- A drone's battery socket passes through an arch in the nose cover. This part closes the gap between them against rain and spray mist.
- Datum: the deck's top face and the centreline.
- The socket there is 48 mm wide and 10 mm high, with square corners.
- The arch is 57 mm wide at the deck and narrows to 54 mm at its top, 13 mm above the deck. The cover's wall is 2.5 mm thick.
- The cover comes straight down over the socket and is lifted off for service. The seal must stay behind on the socket.
- No load but its own squeeze. The cover is thin plastic and must not be pushed out of shape.
- 300 a year.

The gap is 3 mm over the socket and 4.5 mm beside it at the deck, and both parts vary by some tenths. A soft closed-cell EPDM sponge takes that up, keeps water out of its pores and presses only lightly on the cover.

The seal is an inverted U that fits the socket exactly on the inside and stands 1.5 to 1.7 mm proud of the arch outside. Fitted, the crown goes from 4.5 to 3 mm and the feet from 6.2 to 4.5 mm, a squeeze of about 30 %. Its sides lean inwards like the arch, so the descending cover wedges onto it and does not drag it down.

It is 8 mm thick along the socket, so the 2.5 mm cover wall still lands on it if the cover sits a little forward or back. The flat outline is cut from sheet without a tool and glued to the socket.

The model, in FreeCAD:

```python
"""Arch seal. It shuts the cover's arch round the socket. Drawn flat: x runs across from the centreline, y up, with the deck's top face at y = 33, and z along the socket."""

import FreeCAD as App
import Part
from FreeCAD import Vector

BEAM_H = 60
BEAM_TOP = BEAM_H / 2
DECK_T = 3
DECK_TOP = BEAM_TOP + DECK_T
BUS_W = 43
SOCKET_HALF = 24
ARCH_SEAL_T = 8


def both_x(half):
    return [*half, *((-x, y) for x, y in reversed(half))]


top = BUS_W + 4.5
corners = both_x([(SOCKET_HALF, BUS_W), (SOCKET_HALF, DECK_TOP), (30.2, DECK_TOP), (28.4, top)])
outline = Part.makePolygon([Vector(x, y, 0) for x, y in [*corners, corners[0]]])
seal = Part.Face(outline).extrude(Vector(0, 0, ARCH_SEAL_T))

# The two upper outer corners, along the socket
upper = [e for e in seal.Edges
         if abs(e.CenterOfMass.y - top) < 0.01 and abs(e.CenterOfMass.z - ARCH_SEAL_T / 2) < 0.01]
seal = seal.makeFillet(1, upper)

result = seal
Part.show(result)
```
